Between the two side brackets of a fork carriage, 370 mm apart, a cross member must hold two pivot ears at x ±130.5 from the middle. Each ear pulls it forwards with 8 kN and down with 4 kN, at a point with y 1285 and z 640. A cable runs behind it up to y 1165 and tilting arms pass in front from y 1208. Its front carries a junction box (M6 at x 16 and 100, z 550) and a valve (M6 at x -96 and -12, z 583), its back a cable grip (M6 at x 0, z 580), and on top, at z 600, sits a hose clamp (M6 at x -75.5 and -53.5, y 1195). One per truck, 200 a year.

The ears' forces act about 90 mm above and 90 mm ahead of the member's middle, so they twist it: 8 kN x 0.09 m + 4 kN x 0.09 m = 1.1 kN m on the 55 mm from each ear's middle to its bracket. In a 100 x 20 mm flat bar this gives about 93 MPa of shear, and the forward pull adds some 65 MPa of bending. S355 bears both.

A hollow section would resist twist better, but the room between cable and arms is only 43 mm deep, and a thin wall would hold no threads. The solid bar fills y 1185 to 1205 and takes M6 anywhere.

It is sawn to 370 mm, then drilled and tapped in a jig: five holes straight through and two in the top edge, 13 mm deep. Then it is welded between the brackets.

CAD program (CadQuery, mm):

```python
"""Carriage tie."""

import cadquery as cq

SIDES = (1, -1)
PITCH = {3: 0.5, 4: 0.7, 5: 0.8, 6: 1, 8: 1.25, 10: 1.5, 12: 1.75, 16: 2, 20: 2.5}
RAIL_PITCH = 50
OUTER_X = 355
CARRIAGE_X = OUTER_X - 3 * RAIL_PITCH
FREE_PITCH_R = 80
CARRIAGE_LANE_X = -64.5
FREE_RAM = dict(x=0, y=1060)
BRACKET_T = 20
CARRIAGE_TIE_Y = (1185, 1205)
CARRIAGE_TIE_Z = (500, 600)


def tapped(d, depth):
    """Blind metric threads: the core hole goes three pitches deeper."""
    core = d - PITCH[d]
    end = depth + 3 * PITCH[d]
    return (
        cq.Workplane("XZ")
        .polyline([(0, 0), (d / 2, 0), (d / 2, -depth), (core / 2, -depth), (core / 2, -end), (0, -end - 0.3 * core)])
        .close()
        .revolve(360, (0, 0), (0, 1))
    )


# (x, z) on the tie's broad face
MID_Z = sum(CARRIAGE_TIE_Z) / 2
CARRIAGE_BOX_X, SELECTOR_X = 58, -54
CABLE_GRIP = (0, CARRIAGE_TIE_Z[1] - 20)
ENCODER_FEET = [(CARRIAGE_BOX_X + s * 42, MID_Z) for s in SIDES]
SELECTOR_FEET = [(SELECTOR_X + s * 42, MID_Z + 33) for s in SIDES]
CARRIAGE_CLAMP_FEET = [(CARRIAGE_LANE_X + s * 11, FREE_RAM["y"] + FREE_PITCH_R + 55, CARRIAGE_TIE_Z[1]) for s in SIDES]

tie = (
    cq.Workplane("XY", origin=(0, CARRIAGE_TIE_Y[0], CARRIAGE_TIE_Z[0]))
    .box(
        2 * (CARRIAGE_X - BRACKET_T),
        CARRIAGE_TIE_Y[1] - CARRIAGE_TIE_Y[0],
        CARRIAGE_TIE_Z[1] - CARRIAGE_TIE_Z[0],
        centered=(True, False, False),
    )
    .copyWorkplane(cq.Workplane("XZ", origin=(0, CARRIAGE_TIE_Y[0], 0)))
    .pushPoints([*ENCODER_FEET, *SELECTOR_FEET, CABLE_GRIP])
    .hole(6)
)
for foot in CARRIAGE_CLAMP_FEET:
    tie = tie.cut(tapped(6, 13).translate(foot))

result = tie
```
